Each side of a robot's forearm has a belt drive that must be kept from coolant, swarf and fingers. One cover should suit both sides.

- Seat: a flat rim with a 1 mm gasket. Its outline is two half circles with centres 462 mm apart, radius 58 outside and 48 inside.
- Tapped M4 holes, from the first centre: at 0, 115.5, 231, 346.5 and 462 along, 53.5 to each side; one more lies 53.5 beyond each end.
- The drive rises 21 mm above the gasket, within 30 mm of the centre line.
- The cover may stand 40 mm above the gasket, so that the arm passes a machine's guard.
- It comes off for belt work.
- Two per arm, 600 a year.

The cover is a long shallow dome with a flat sealing edge. At 600 a year a press tool for sheet is hard to justify, so it is sand cast in A356 with 3° of draft, and its seat and flange are milled.

The roof's inside lies 23 mm above the gasket, 2 mm over the highest shaft end. With a 4 mm roof the cover stands 27 mm high. The walls are also about 4 mm, and the outer edge is rounded to R14.

The flange follows the rim, 578 × 116 mm, and is 4 mm thick. Between the dome's foot at radius 49 and the edge at 58 there are 9 mm, enough for the 7.6 mm head of an M4 button screw. The cutter that faces the flange also trims the dome's foot, which leaves no ledge under the heads. The hole pattern is symmetrical, so one casting fits either side.

CAD program (OpenSCAD, mm):

```openscad
// Forearm cover.

$fn = 192;

CLEAR_4 = 4.5;  // clearance hole of an M4 screw

FORK_R = 58;
FORK_L = 462;
BELT_ROOM_R = 48;

// forearm covers
LID_H = 27;
LID_FLANGE = 4;
LID_WALL = 4;
LID_EDGE = 14;
LID_SCREW_R = 53.5;
FORK_SCREWS = concat(
    [for (s = [1, -1], k = [0:4]) [FORK_L * k / 4, s * LID_SCREW_R]],
    [[-LID_SCREW_R, 0], [FORK_L + LID_SCREW_R, 0]]
);

LID_FOOT = BELT_ROOM_R + 1.5;  // of the cover's dome
LID_SKIM = 0.5;  // the cutter that faces the flange takes this off the dome, and leaves no ledge
TAPER = 3;

ARC_STEPS = 24;
eps = 0.01;


// Two round ends whose centres lie FORK_L apart, and all between them.
module fork_hull() {
    hull()
        for (x = [0, FORK_L])
            translate([x, 0, 0]) children();
}

module fork_plate(radius, height) {
    fork_hull() cylinder(r = radius, h = height);
}

// A tapered stadium with a rounded top edge.
module dome(foot, height, edge) {
    arc_r = foot - (height - edge) * tan(TAPER) - edge / cos(TAPER);
    arc_z = height - edge;
    fork_hull()
        rotate_extrude()
            polygon(concat(
                [[0, 0], [foot, 0]],
                [for (i = [0:ARC_STEPS])
                    let (a = TAPER + (90 - TAPER) * i / ARC_STEPS)
                    [arc_r + edge * cos(a), arc_z + edge * sin(a)]],
                [[0, height]]
            ));
}

module cover_outside() {
    intersection() {
        dome(LID_FOOT, LID_H, LID_EDGE);
        translate([0, 0, -1]) fork_plate(LID_FOOT - LID_SKIM, LID_H + 2);
    }
    fork_plate(FORK_R, LID_FLANGE);
}

module cover_room() {
    translate([0, 0, -3])
        dome(LID_FOOT - LID_WALL, LID_H + 3 - LID_WALL, LID_EDGE - LID_WALL);
}

module forearm_cover() {
    difference() {
        cover_outside();
        cover_room();
        for (p = FORK_SCREWS)
            translate([p[0], p[1], -eps])
                cylinder(d = CLEAR_4, h = LID_FLANGE + 2 * eps, $fn = 96);
    }
}

forearm_cover();
```
